A robot's lifting head rises and turns above a round opening, 534 mm across, in the body's cover, and this skirt under the head keeps dust and fingers away from the greased lift inside. It hangs from the underside of a 524 mm ring with eight M4 threads on a 498 mm circle, where the arms of the head's carrier reach out to 476 mm across, at their corners, on the same face. Measured down from that face, the edge of the opening lies at 69 mm with the head up, and battery tops lie at 75 mm with it down; the skirt carries only itself and the odd knock, and 3,000 are needed a year.

This is a large, thin, unloaded shell of revolution. An injection mould more than half a metre wide would cost too much for 3,000 a year, so it is ABS, vacuum formed into a hollow tool and trimmed on a router.

The height is 69 mm: with the head up its foot is level with the edge of the opening, and with the head down it stays 6 mm above the batteries. The wall flares by 1° to leave the tool, from 523 mm at the top to 525.4 mm at the foot. That is enough in a hollow tool, as the sheet shrinks away from its wall; onto a raised one it would shrink tight and want about 3°, which would leave less than 2 mm to the cover. The 1° drawn leaves a gap of 4.3 mm to the cover, enough for a formed part that turns.

The top turns inward as a flat lip, cut out to 480 mm so that it passes the corners of the carrier's arms by 2 mm. Its eight holes are 5.5 mm for M4 screws, which takes up the scatter of forming. Each screw needs a 9 mm washer, as its 7 mm head would barely cover a hole that sits off centre. An 8 mm radius joins lip and wall, where a sharp corner would draw thin.

The part in CadQuery (millimetres):

```python
"""Drum."""

import math
import cadquery as cq

DRAFT = 1  # degrees, on the outer skin
HEAD_R = 262
DRUM_H, DRUM_WALL, DRUM_LIP_R, DRUM_SCREW_R = 69, 3, 240, 249


def drum_body(wall, height=DRUM_H):
    """The drum as a solid below z = 0, less a skin of that thickness."""
    top = HEAD_R - 0.5 - wall
    return (
        cq.Workplane("XZ")
        .polyline([(0, -wall), (top, -wall), (top + height * math.tan(math.radians(DRAFT)), -height), (0, -height)])
        .close()
        .revolve(360, (0, 0, 0), (0, 1, 0))
        .faces(">Z")
        .edges()
        .fillet(DRUM_WALL + 5 - wall)
    )


lip = cq.Workplane("XY").circle(DRUM_LIP_R).extrude(2 * DRUM_WALL, both=True)
screws = (
    cq.Workplane("XY", origin=(0, 0, -2 * DRUM_WALL))
    .polarArray(DRUM_SCREW_R, 22.5, 360, 8)
    .circle(5.5 / 2)
    .extrude(2 * DRUM_WALL + 1)
)

result = drum_body(0).cut(drum_body(DRUM_WALL)).cut(lip).cut(screws)
```
